The owner of a pendulum clock turns this nut with a fingertip to make the clock gain or lose. He should be able to correct it to within a minute a day, without a tool.

The pendulum acts as one of 77 mm. Its brass rod has an M2 thread, pitch 0.4 mm. The bob, about 15 g, rests on the nut and rises or falls with it.

The nut works in a slot cut into the bob from behind, square to the rod. The slot is 3 mm high and 14 mm wide, with half-round ends, so it is full height over 11 mm. From the rod's axis, the slot's floor is 5.8 mm forward and the bob's back face is 2 mm rearward. Fingers can only come from the rear.

Indoor use; 10,000 a year.

One turn moves the bob 0.4 mm, which changes the rate by 0.4/(2 × 77) × 1440 = 3.7 minutes a day. A minute is therefore about a quarter turn. The larger the rim, the easier that is to judge.

The slot sets the limit. It is full height over only 11 mm, and its floor allows a radius of 5.8 mm. At 11 mm across, the nut clears the floor by 0.3 mm and stands 3.5 mm out of the bob's back, enough for a fingertip. A minute a day is then about 9 mm of rim travel.

The nut is 2.8 mm thick in the 3 mm slot, so it turns freely. The 0.2 mm of play equals half a turn, or 1.9 minutes a day, but it is not lost when the nut is reversed, since the bob's weight keeps it down on the nut. The nut's thickness gives seven pitches of thread for a weight of 0.15 N.

Free-cutting brass is turned, knurled on the rim, tapped through and parted off in one run on the lathe.

The part in FreeCAD (millimetres):

```python
"""Rating nut."""

import FreeCAD as App
import Part
from FreeCAD import Vector

EDGE = 0.1
NUT_D = 11
NUT_T = 2.8

nut = Part.makeCylinder(NUT_D / 2, NUT_T)
rims = [e for e in nut.Edges if isinstance(e.Curve, Part.Circle)]
nut = nut.makeChamfer(EDGE, rims)

hole = Part.makeCylinder(2 / 2, NUT_T + 2, Vector(0, 0, -1))
result = nut.cut(hole)

Part.show(result)
```
